A robot lowers its gripper with one jaw drawn close to a casting's end, and this piece centres the casting sideways on that jaw. Positions are from the jaw's middle, across then down from the slide that carries it, in mm. The jaw plate has M6 threads, 20 mm deep, at (±80, 30) and (0, 22). Two rubbery pads, 26 mm across and 18 mm high, stand at (±115, 51), and the casting's flat end rests on them. From that end a round boss, 120 mm across, stands 12 mm toward the jaw. It may lie up to 10 mm off centre before the grip. The casting weighs up to 10 kg and is rough and gritty. One per gripper; 3,000 a year.

The boss arrives from below and up to 10 mm off, so the nest is a vee that opens downward.

- Steep flanks form a mouth 148 mm wide. That is 14 mm to spare on each side of the boss, more than the error.
- The same flanks do the final centring. They run straight from (±74, 109) up to (±28, 46), which is a rise of 54°, and a flat joins them. The casting must slide both on the vee and on what it lies on. A shallow vee of 18° would need friction under tan 9° = 0.16 at each, and a dry, gritty casting has 0.2 or more, so it could jam with the boss off centre. At 54° the casting still slides with a friction of 0.4 at each. The boss seats on both flanks, 3 mm short of the flat.

The plate is 15 mm thick. The pads hold the casting 18 mm off the jaw, so its flat end clears the nest by 3 mm, and the boss still overlaps the vee by 9 mm. At 192 mm wide the nest stays 6 mm clear of the pads.

It is laser cut from S355, which stands up to gritty castings and gives the vee in one cut. Three screws hold it, with their heads sunk 1 mm, since only 3 mm lies between the nest and the casting's flat end.

The part in OpenSCAD (millimetres):

```openscad
// Nest. A vee that centres the work on the inner jaw.

$fn = 96;
eps = 0.01;

clearance = 6.6;  // M6
head = 10;  // M6, ISO 4762
t = 15;
screws = [[-80, 30], [80, 30], [0, 22]];

half = [[96, 2], [96, 97], [74, 109], [28, 46]];  // across, then down from the slide; the flank is steep, so that a gritty boss slides

// A polygon, its inner and outer corners rounded.
module outline(points, radius) {
    offset(r = -radius) offset(delta = radius)
        offset(r = radius) offset(delta = -radius)
            polygon(points);
}

// A screw hole down from z = 0, its head sunk below the face.
module counterbored(depth, sink) {
    translate([0, 0, -depth - eps])
        cylinder(d = clearance, h = depth + 2 * eps);
    translate([0, 0, -sink])
        cylinder(d = head + 1, h = sink + eps);
}

difference() {
    linear_extrude(t)
        outline(concat(half, [for (i = [3:-1:0]) [-half[i][0], half[i][1]]]), 3);
    for (p = screws)
        translate([p[0], p[1], t])
            counterbored(t, 7);
}
```
